A rocking carrier holds the first road wheel and the idler of a rubber track. From its pivot, x rearward and z up, in mm:
- Pivot: two bosses, 50 across, pressed in from both faces; their flanges, 84 across, stand 20 apart.
- Wheel hub at (−96, −88): 58 across, 20 between shoulder and circlip.
- Idler at (−184, 99), adjustable 30 toward the pivot and 24 away. Its hub has a neck 44 across and 20.4 long. An M10 rod, 100 long, sets it with two nuts, turned from the side; the rod ends 15 short of the hub's axis, so 7 deep in the neck.
- Damper eye at (−61, 53): bush 12 across, 20 long; the damper pushes with up to 11 kN.
- The track pushes the idler toward the pivot with up to 6 kN.
- Guide horns pass 20 either side of the mid-plane. The track runs 58 from the wheel's axis and 72 from the idler's.
- Mud and water. 400 a year.

Every neighbour works on a 20 mm length, so one flat plate can carry them all. I cut S355 by laser from thicker plate and face both sides to 20 mm, because the idler's neck leaves only 0.2 mm of play a side. That keeps 10 mm to the guide horns.

The idler slides in an open fork 44.4 mm wide that points at the pivot. Track tension therefore runs down the adjuster rod into the plate, and the prongs, 14.8 mm wide, guide the hub and take its side loads. A window of 24 × 38 mm across the rod's hole takes the two nuts and a spanner.

The pivot and wheel seats are bored in one set-up, which keeps them parallel. At the damper's eye the pressure is 11,000 / (12 × 20) = 46 MPa. One small extra hole takes a clamping screw on the mill.

The model, in CadQuery:

```python
"""Bogie, drawn flat from its pivot: x is rearward, and y here is the brief's z, up."""

import math
import cadquery as cq

CLEAR = {3: 3.4, 4: 4.5, 5: 5.5, 6: 6.6, 8: 9, 10: 11, 12: 13.5, 16: 17.5}
BAND_T = 14
LUG_H = 14
WHEEL_D = 116
WHEEL_Z = LUG_H + BAND_T + WHEEL_D / 2
BOGIE_WHEEL = (-96, WHEEL_Z - 174)
BOGIE_IDLER = (-184, 99)
BOGIE_EYE = (-61, 53)
BOGIE_CLAMP = (-98, -30)
IDLER_REACH, IDLER_ANGLE = math.hypot(*BOGIE_IDLER), math.degrees(math.atan2(BOGIE_IDLER[1], BOGIE_IDLER[0]))
IDLER_TRAVEL, IDLER_TAKE_UP, IDLER_NECK = 30, 24, 44  # inward to fit the track; outward to take up 40 mm of its length
ADJUSTER_WINDOW, ADJUSTER_L, ADJUSTER_SEAT = (120, 144), 100, 15  # the track adjuster in the bogie's fork, and where its rod ends in the hub
ADJUSTER_HOLE = ADJUSTER_L + ADJUSTER_SEAT - IDLER_NECK / 2 + 1
ARM_T = 20
HUB_SEAT = 58
PIVOT_D = 84
PIVOT_SEAT = 50
EYE_BUSH = 12

FORK = cq.Plane.XY().rotated((0, 0, IDLER_ANGLE))


def along(u, v, r=0):
    p = FORK.toWorldCoords((u, v, 0))
    return p.x, p.y, r


def oblong(x0, x1, y0, y1, r):
    """A cutter through the arm, placed along the fork."""
    return (
        cq.Workplane(FORK)
        .center((x0 + x1) / 2, (y0 + y1) / 2)
        .box(x1 - x0, y1 - y0, 2 * ARM_T)
        .edges("|Z")
        .fillet(r)
    )


(ex, ey), tip, throat = BOGIE_EYE, IDLER_REACH + IDLER_TAKE_UP + 8, IDLER_REACH - IDLER_TRAVEL - IDLER_NECK / 2
# corners (x, y, radius)
web = [
    along(tip, 37, 6),
    along(150, 37, 40),
    (-118, -10, 50),
    (-128, -72, 0),
    (-66, -70, 0),
    (-60, -26, 16),
    (-24, -30, 0),
    (-24, 28, 0),
    (ex + 13, 30, 8),
    (ex + 13, ey + 8, 12),
    along(120, -37, 30),
    along(tip, -37, 6),
]

bogie = (
    cq.Workplane("XY", origin=(0, 0, -ARM_T / 2))
    .polyline([(x, y) for x, y, r in web])
    .close()
    .extrude(ARM_T)
)
for x, y, r in web:
    if r:
        bogie = bogie.edges(cq.selectors.NearestToPointSelector((x, y, 0))).fillet(r)

pivots = (
    cq.Workplane("XY", origin=(0, 0, -ARM_T / 2))
    .pushPoints([(0, 0), BOGIE_WHEEL])
    .circle(PIVOT_D / 2)
    .extrude(ARM_T)
)
bogie = (
    bogie.union(pivots)
    .faces(">Z")
    .workplane(origin=(0, 0, 0))
    .pushPoints([(0, 0)])
    .hole(PIVOT_SEAT)
    .pushPoints([BOGIE_WHEEL])
    .hole(HUB_SEAT)
    .pushPoints([BOGIE_EYE])
    .hole(EYE_BUSH)
    .pushPoints([BOGIE_CLAMP])
    .hole(CLEAR[6])  # a screw clamps it on the mill
)

half = IDLER_NECK / 2 + 0.2
bogie = bogie.cut(oblong(throat, tip + 40, -half, half, 10))  # fork for the idler's hub
bogie = bogie.cut(oblong(*ADJUSTER_WINDOW, -19, 19, 3))  # window for the adjuster's nuts and their spanner
adjuster_hole = (
    cq.Workplane("YZ", origin=(throat, 0, 0))
    .circle(10.5 / 2)
    .extrude(-ADJUSTER_HOLE)
    .rotate((0, 0, 0), (0, 0, 1), IDLER_ANGLE)
)

result = bogie.cut(adjuster_hole)
```
